In an oil skimmer, troughs hang between turning discs, and one outside each end disc, to catch the oil wiped off them. Design the hanger that holds one trough by its front end under a flat beam; the trough's tail rests elsewhere. The gap between the discs is 41 mm, and the hanger must be adjustable by 1.5 mm each way across it.

From the front one of two M4 beam screws, at the beam's underside, the second screw is 16 mm aft. The trough's underside slopes down aft at 32° and has two M4 holes: one 9 mm aft and 81 down, the other 26 aft and 92 down. Wiping, the trough and its oil together load the hanger with about 5 N. Above their axle the discs run forward, so most of this pulls forward and the rest down, at the trough's wiping lips, 55 mm aft of the front screw and 79 down. Sea water and oil; 270 a year.

A bent strip does this with no weld. It is stainless 316, 16 × 2 mm, laser-cut and bent twice: a 36 mm flange under the beam, a 71 mm drop, and a 52 mm leg at 32° that the trough lies on. Stainless needs no coating, which the clamped faces and slots would soon scrape off.

At 16 mm wide it leaves 12.5 mm to the disc on each side, or 11 at the end of its adjustment. The two beam holes are slots, 4.5 mm wide with 1.5 mm of travel each way, so each trough can be set midway between its discs. The leg's holes are plain 4.5 mm.

The weakest section is at a slot, where 8.5 mm of width remains. The lips are 96 mm from it in a straight line, the longest lever the load can have. 5 N × 96 mm over 5.7 mm³ gives 85 MPa there, even if the trough's tail carries nothing; 316 yields at about 205.

The model, in CadQuery:

```python
"""Finger. y runs aft and z up; the front beam screw meets the beam's underside at y = -199, z = 381."""

import math

import cadquery as cq

BEAM_T = 3
BEAM_TOP = 384
SCRAPER_SCREWS = (-199, -183)
FINGER_W, FINGER_T, FINGER_BACK, FINGER_FRONT, FINGER_KNEE = 16, 2, -174, -210, 310
FINGER_SETTING = 1.5  # each scraper is set midway between its discs
LEG_SLOPE, FINGER_LEG, GUTTER_SCREWS = 32, 52, (22, 42)
SIN, COS = math.sin(math.radians(LEG_SLOPE)), math.cos(math.radians(LEG_SLOPE))
LEG = cq.Plane(
    origin=(0, FINGER_FRONT + FINGER_T * SIN, FINGER_KNEE + FINGER_T * COS),
    xDir=(1, 0, 0),
    normal=(0, SIN, COS),
)  # the upper face of the finger's leg; its y runs aft and down
CLEAR = {3: 3.4, 4: 4.5, 5: 5.5, 6: 6.6}

top = BEAM_TOP - BEAM_T
tip = LEG.toWorldCoords((0, FINGER_LEG, -FINGER_T)).toTuple()[1:]
upper_tip = LEG.toWorldCoords((0, FINGER_LEG, 0)).toTuple()[1:]
inner_knee = FINGER_KNEE + FINGER_T * math.tan(math.radians((90 - LEG_SLOPE) / 2))

# bent sheet, with the inner radius of each bend equal to the thickness
finger = (
    cq.Workplane("YZ", origin=(-FINGER_W / 2, 0, 0))
    .polyline([
        (FINGER_BACK, top),
        (FINGER_FRONT, top),
        (FINGER_FRONT, FINGER_KNEE),
        tip,
        upper_tip,
        (FINGER_FRONT + FINGER_T, inner_knee),
        (FINGER_FRONT + FINGER_T, top - FINGER_T),
        (FINGER_BACK, top - FINGER_T),
    ])
    .close()
    .extrude(FINGER_W)
)
finger = finger.edges("|X").edges("<<Y[-2]").fillet(FINGER_T)
finger = finger.edges("|X").edges("<Y").fillet(2 * FINGER_T)

# scraper slots
finger = finger.cut(
    cq.Workplane("XY", origin=(0, 0, top))
    .pushPoints([(0, y) for y in SCRAPER_SCREWS])
    .slot2D(2 * FINGER_SETTING + CLEAR[4], CLEAR[4])
    .extrude(-FINGER_T)
)

# gutter screw holes
finger = finger.cut(
    cq.Workplane(LEG)
    .pushPoints([(0, y) for y in GUTTER_SCREWS])
    .circle(CLEAR[4] / 2)
    .extrude(-2 * FINGER_T)
)

result = finger
```
